The tilting head of a service robot weighs 1.5 kg and hangs on a ball-shaped neck made in two halves; this is the right one (-x), 2,000 a year, in guests' view. From the ball's centre, on the tilt axis, with y rearward and z up: the neck shaft stands at y = 18, with a flat at x = -15 and M4 threads at z = -56 and -41; a servo case of 46.5 x 28.5 x 34 mm, its axis 11.25 mm from one end, points up and back at 45°, with its face at x = -17 and M3 threads at (y, z) = (8.5, 21.2) and (21.2, 8.5). A bearing of 13 mm diameter fills x = -30 to -35, the head's 24 mm wide arm enters from the front at x = -22 to -24 and swings from upright to 30° back, and the stem, which ends at z = -70, leaves downward through a 49 mm opening in a sloping cover, at about z = -63 in front and -33 behind. The servo stalls at 2 N m.

I let the visible cover be the structure too. One moulding holds servo, bearing and shaft, so no separate yoke has to fit inside the ball. As it carries the head and the servo's 2 N m, it is PC-ABS, tougher than plain ABS.

The servo sets the size. Its far corner lies 41.6 mm from the centre, so the inside needs 42.5 mm of radius, and a 2.5 mm wall makes the ball 90 mm across. The stem is 48 mm and passes the opening with 0.5 mm all round. The front is cut away 14 mm ahead of the axis, on a plane that leans back 27°, for the arm.

Four sunk seats bring the screws straight onto the shaft's flat and the servo's face. The bearing's seat is 13.15 mm, slightly loose: the ring is glued in while its stub aligns it, so moulding errors can't jam the axis. All of this lies along x, the pull of the tool. The gate is at the pole, where the head hides it.

The model, in CadQuery:

```python
"""Right neck half."""

import math
import cadquery as cq

WALL = 2.5  # of the ball and stem, and the floor under each screw's head
BOSS_DRAFT = 0.6
SMALL_WELL_D = 7
CLEARANCE = {2.9: 3.4, 3: 3.4, 3.5: 4, 4: 4.5, 5: 5.5, 6: 6.6}
TURN_Y, TILT_Y, TILT_Z = -220, -238, 1210
HEAD_TILT = 27
BALL_R, STEM_R, STEM_Z, BALL_MOUTH = 45, 24, 1140, 14
NECK_FLATS = 30
NECK_SCREW_Z = (1154, 1169)
TILT_BEARING = (6, 13, 5)
TILT_SEAT = TILT_BEARING[1] + 0.15
SERVO = (46.5, 28.5, 34)
SERVO_HOLES, SERVO_LEAN = [(21, -9), (21, 9)], 45
TILT_BEARING_X = 30


def pin(at, way, d, length, draft=0.0):
    """A round pin from a point along a way; it widens by the draft."""
    if draft:
        end_r = d / 2 + length * math.tan(math.radians(draft))
        return cq.Workplane(obj=cq.Solid.makeCone(d / 2, end_r, length, at, way))
    return cq.Workplane(obj=cq.Solid.makeCylinder(d / 2, length, at, way))


def well_wall(tip, way, length, d):
    """The outside of a sunk screw seat, from the face that it bears on toward the cover."""
    return pin(tip, way, d + 4, length, BOSS_DRAFT)


def well_bore(tip, way, length, screw, d):
    return pin(tip + way * WALL, way, d, length, BOSS_DRAFT).union(pin(tip - way, way, CLEARANCE[screw], WALL + 2))


def tilt_servo_place():
    """The tilt servo about the tilt axis: it points up and back."""
    lean = math.radians(SERVO_LEAN)
    return cq.Plane((0, 0, 0), (0, math.cos(lean), math.sin(lean)), (1, 0, 0))


side = -1

out, stem = cq.Vector(side, 0, 0), (0, TURN_Y - TILT_Y, STEM_Z - TILT_Z)


def ball(wall):
    """The ball and its stem, smaller by the wall."""
    tilt = math.radians(HEAD_TILT)
    across = cq.Plane((0, 0, 0), (0, -math.cos(tilt), math.sin(tilt)), (1, 0, 0))
    neck = cq.Workplane("XY", origin=stem).circle(STEM_R - wall).extrude(TILT_Z - STEM_Z)
    return cq.Workplane(across).sphere(BALL_R - wall).union(neck)


on_shaft = [cq.Vector(side * NECK_FLATS / 2, stem[1], z - TILT_Z) for z in NECK_SCREW_Z]
on_servo = [tilt_servo_place().toWorldCoords((x, y, side * SERVO[2] / 2)) for x, y in SERVO_HOLES]
wells = [(p, 4, 8.5) for p in on_shaft] + [(p, 3, SMALL_WELL_D) for p in on_servo]

# The tilt bearing's boss, as (radius, depth) from its seat
outer, width = TILT_SEAT, TILT_BEARING[2]
boss_r = (outer + 5) / 2
boss_profile = [
    (outer / 2 + 0.3, 0),
    (boss_r, 0),
    (boss_r + 20 * math.tan(math.radians(2)), 20),
    (outer / 2 - 1.7, 20),
    (outer / 2 - 1.2, width),
    (outer / 2, width),
    (outer / 2, 2.2),
]
bearing_boss = (
    cq.Workplane("XY")
    .polyline([(side * (TILT_BEARING_X + depth), r) for r, depth in boss_profile])
    .close()
    .revolve(360, (0, 0, 0), (1, 0, 0))
)

room = ball(WALL)
for p, screw, d in wells:
    room = room.cut(well_wall(p, out, 30, d))
room = room.cut(bearing_boss)

half = ball(0).cut(room)
for p, screw, d in wells:
    half = half.cut(well_bore(p, out, 30, screw, d))

mouth = (
    cq.Workplane("XY")
    .workplane(offset=-46)
    .polyline([(0, -BALL_MOUTH - 0.6), (side * 60, -BALL_MOUTH + 0.6), (side * 60, -60), (0, -60)])
    .close()
    .extrude(106)
    .rotate((0, 0, 0), (1, 0, 0), -HEAD_TILT)
)
stem_end = (
    cq.Workplane("XZ")
    .polyline([(0, stem[2]), (side * 60, stem[2] + 1), (side * 60, -80), (0, -80)])
    .close()
    .extrude(60, both=True)
)
other_half = cq.Workplane("YZ", origin=(side * 0.1, 0, 0)).center(0, -10).rect(120, 140).extrude(60.1)

half = half.cut(mouth).cut(stem_end).cut(other_half)

result = half
```
